Every welding torch ends in a nozzle that leads shielding gas round the wire, and ours is for a robot that welds in corners. It sits close to the arc, collects spatter, and is taken off by hand for cleaning many times a week.

Zero is the front face of its seat, positive toward the arc.

- Seat: 23 mm across, with a male thread M20 × 1 from 2 to 10.
- Tip holder: 10.5 mm across up to 46. Gas leaves it sideways at 22, about 15 l/min.
- Contact tip: 9 mm across up to 68, then tapering to 5 mm at its end at 76. It is live, and the nozzle must not touch it.

The mouth should be no more than 20 mm across outside and should shelter the tip's end slightly. Plan for 400 a year.

Close to the arc, the nozzle has to carry heat back quickly, so it is copper. Chrome plating keeps spatter from sticking. It is turned from bar, since 400 a year doesn't pay for a drawing tool.

It is 78 mm long and ends 2 mm past the tip. The bore is 15 mm, which leaves 3 mm all round the 9 mm tip. The gas passes there through 113 mm², so 15 l/min flows at about 2.2 m/s, slow enough for a calm shield.

Outside, it starts at 23 mm to match the seat, steps to 21 and tapers to 18 mm at the mouth. That suits corners and still leaves a 1.5 mm wall. The M20 × 1 thread is 11 mm long and clears the seat's. The bore then narrows from 20 to 15 mm before the gas enters. A knurled band on the thick part, from 16 to 25, gives fingers a grip where smooth chrome would slip. Its 72 straight grooves run along the nozzle, across the way it is unscrewed. They are 0.4 mm deep and leave 3.6 mm of wall. The knurl is rolled, which raises its crests, so the band is first turned to about 22.7 mm and ends at 23.

The part in build123d (millimetres):

```python
"""Nozzle. Z runs toward the arc, and the seat's front face, the brief's zero, is at Z = 30."""

import math
from typing import NamedTuple
from build123d import *

HERE = Location()
LEAD_IN = 0.5  # chamfer on seats and spigots
TAP_DRILL = {3: 2.5, 4: 3.3, 5: 4.2, 6: 5, 8: 6.8, 10: 8.5, 12: 10.2}
CLEARANCE = {3: 3.4, 4: 4.5, 5: 5.5, 6: 6.6, 8: 9, 10: 11, 12: 13.5, 16: 18}
COUNTERBORE = {3: 6, 4: 8, 5: 9.5, 6: 11, 8: 15, 10: 18, 12: 20, 16: 28}
DRILL_POINT = 140


class Round(NamedTuple):
    """A turned shape: (diameter, height) corners of its outside and its bore, both from the low end up."""
    outside: list
    inside: list = []
    edge: float = LEAD_IN


def sin(angle):
    return math.sin(math.radians(angle))


def cos(angle):
    return math.cos(math.radians(angle))


def section_of(shape):
    """The closed half section of a Round as (radius, height), its square outer edges broken."""
    bore = shape.inside or [(0, shape.outside[0][1]), (0, shape.outside[-1][1])]
    corners = [Vector(d / 2, z) for d, z in shape.outside + bore[::-1]]
    out = []
    for before, corner, after in zip(corners[-1:] + corners, corners, corners[1:] + corners):
        a, b = corner - before, after - corner
        if shape.edge and corner.X > 0 and a.normalized().cross(b.normalized()).Z > 0.9:
            cut = min(shape.edge, 0.4 * a.length, 0.4 * b.length)
            out += [corner - a.normalized() * cut, corner + b.normalized() * cut]
        else:
            out.append(corner)
    return [(p.X, p.Y) for p in out]


def spun(section, at=HERE):
    """The solid that a (radius, height) section sweeps about Z."""
    return Solid.revolve(Face(Wire.make_polygon([(r, 0, z) for r, z in section])), 360, Axis.Z).moved(at)


def turn(shape, at=HERE, mode=Mode.ADD):
    """Revolves a Round."""
    with BuildSketch(Plane.XZ) as section:
        Polygon(*section_of(shape), align=None)
    revolve(section.sketch.moved(at), Axis.Z.located(at), mode=mode)


def clear(*sets):
    """Clearance holes and counterbores for screws."""
    for s in sets:
        r, head = CLEARANCE[s.size] / 2, COUNTERBORE[s.size] / 2
        mouth = [(r, 0), (head, 0), (head, s.sunk), (0, s.sunk)] if s.sunk else [(r, 0), (0, 0)]
        add([spun([(0, -s.grip), (r, -s.grip), *mouth], place) for place in s.places], mode=Mode.SUBTRACT)


def tap(*sets):
    """Tapped holes for screws, with the tapping drill's run-out."""
    for s in sets:
        r, core = s.size / 2, TAP_DRILL[s.size] / 2
        point = core * cos(DRILL_POINT / 2) / sin(DRILL_POINT / 2)
        section = [(0, -s.drill_end - point), (core, -s.drill_end), (core, -s.thread_end), (r, -s.thread_end), (r, -s.grip), (0, -s.grip)]
        add([spun(section, place) for place in s.places], mode=Mode.SUBTRACT)


def knurl(diameter, low, high, grooves, depth):
    """Inside BuildPart: a band of straight V grooves of 90 degrees, along Z."""
    over = 0.05  # past the surface, but short of the next groove
    with BuildSketch(Plane.XY.offset(low)) as band:
        with PolarLocations(diameter / 2, grooves):
            Polygon((-depth, 0), (over, -depth - over), (over, depth + over), align=None)
    extrude(band.sketch, high - low, dir=(0, 0, 1), mode=Mode.SUBTRACT)


NOZZLE = Round([(23, 30), (23, 56), (21, 58), (21, 72), (18, 108)], [(20, 30), (20, 43), (15, 46), (15, 108)], 0.3)
NOZZLE_KNURL = (46, 55)  # the fingers' grip
KNURL_GROOVES, KNURL_DEPTH = 72, 0.4  # a pitch of 1 on 23 across
shape = NOZZLE
clearing = ()
tapped = ()

with BuildPart() as piece:
    turn(shape)
    clear(*clearing)
    tap(*tapped)
    knurl(NOZZLE.outside[0][0], *NOZZLE_KNURL, KNURL_GROOVES, KNURL_DEPTH)

result = piece.part
```
